- Holds the lower ends of two upright guide rods, on which a robot's drive wheel rides up and down under a steel base plate.
- Datum: underside of the plate, midway between the rods; x outboard, y forward.
- Rods: at x 0, y ±45. Their shoulders rest 43 mm below the datum; each ends in an 8 mm spigot, 2.5 long, with an M5 thread.
- Plate: M5 threads at x -15 and +7, y ±98.
- The wheel's carrier reaches y ±59. Screw heads under it come down to 41.3 mm below the datum. A key must reach them from below, at x -15 and +7, y ±13.
- Room: x -28 (a moving bar) to +17 (screw heads on the turning motor). Keep 35 mm above the floor, which is 86 mm below the datum.
- Load at the rods' ends, together: 220 N fore and aft, 90 N sideways, 90 N down.
- Wet floors, disinfectant. 1,200 a year.

The rods need a floor hung 43 mm below the plate and open at the sides for the wheel. A strip bent to a hat does that in one piece: S235 steel, 3 mm thick and 40 wide, laser cut with four bends. A milled block would waste most of its metal.

The legs stand at y ±83, outside the carrier, and the feet lie flat on the plate under four M5 screws. The 220 N bends the legs most: taken as hinged at the feet, each sees 110 N × 43 mm / 60 mm³ = 79 MPa, a third of yield.

The two 8 mm holes set the rods' spacing, so they're reamed in a jig after bending. Four 6.6 mm holes let a key through to the carrier's screws. The floor's top is 1.7 mm below those heads at their lowest, and its underside is 40 mm above the ground. Powder coat keeps off the wet; the two reamed holes are plugged while it goes on, or the coat on their walls would keep the spigots out.

The model, in FreeCAD:

```python
"""Cradle. Here z = 0 is the floor; the brief's datum, the underside of the plate, is at z = 86."""

import FreeCAD as App
import Part
from FreeCAD import Vector

CLEAR = {3: 3.4, 4: 4.5, 5: 5.5, 6: 6.6}


def four(x, y, about=(0, 0)):
    return [(about[0] + i * x, about[1] + j * y) for i, j in ((1, 1), (-1, 1), (-1, -1), (1, -1))]


PLATE_Z = 86
GUIDE_Y = 45
BLOCK_X = (-24, 16)
SPIGOT_D = 8
CLAMP_SCREWS = four(11, 13, (-4, 0))
CRADLE_Z, CRADLE_Y, CRADLE_T = 40, 83, 3
CRADLE_SCREWS = four(11, 98, (-4, 0))
GUIDE_Z = CRADLE_Z + CRADLE_T


def holes(shape, d, points, z0, z1):
    return shape.cut([Part.makeCylinder(d / 2, z1 - z0, Vector(x, y, z0)) for x, y in points])


def round_bends(shape, radius, corners):
    """Fillets the edges that run along x through corners (y, z)."""
    middles = [Vector(sum(BLOCK_X) / 2, y, z) for y, z in corners]
    edges = [e for e in shape.Edges if any(e.CenterOfMass.distanceToPoint(m) < 0.001 for m in middles)]
    return shape.makeFillet(radius, edges)


def hat(foot_y, leg_y, foot_z, top_z):
    return [(-foot_y, foot_z), (-leg_y, foot_z), (-leg_y, top_z), (leg_y, top_z), (leg_y, foot_z), (foot_y, foot_z)]


GUIDES = [(0, GUIDE_Y), (0, -GUIDE_Y)]

# The section of a bent sheet: the corners of its two faces, bends of inner radius CRADLE_T
near = hat(107, CRADLE_Y, PLATE_Z - CRADLE_T, CRADLE_Z)
far = hat(107, CRADLE_Y - CRADLE_T, PLATE_Z, GUIDE_Z)
points = [Vector(BLOCK_X[0], y, z) for y, z in near + far[::-1]]
section = Part.Face(Part.makePolygon(points + points[:1]))

part = section.extrude(Vector(BLOCK_X[1] - BLOCK_X[0], 0, 0))
part = round_bends(part, CRADLE_T, [near[1], near[4], far[2], far[3]])
part = round_bends(part, 2 * CRADLE_T, [near[2], near[3], far[1], far[4]])

part = holes(part, SPIGOT_D, GUIDES, CRADLE_Z, GUIDE_Z)
part = holes(part, CLEAR[6], CLAMP_SCREWS, CRADLE_Z, GUIDE_Z)  # a key reaches the screws under the wheel's carrier through these
part = holes(part, CLEAR[5], CRADLE_SCREWS, PLATE_Z - CRADLE_T, PLATE_Z)

result = part
Part.show(result)
```
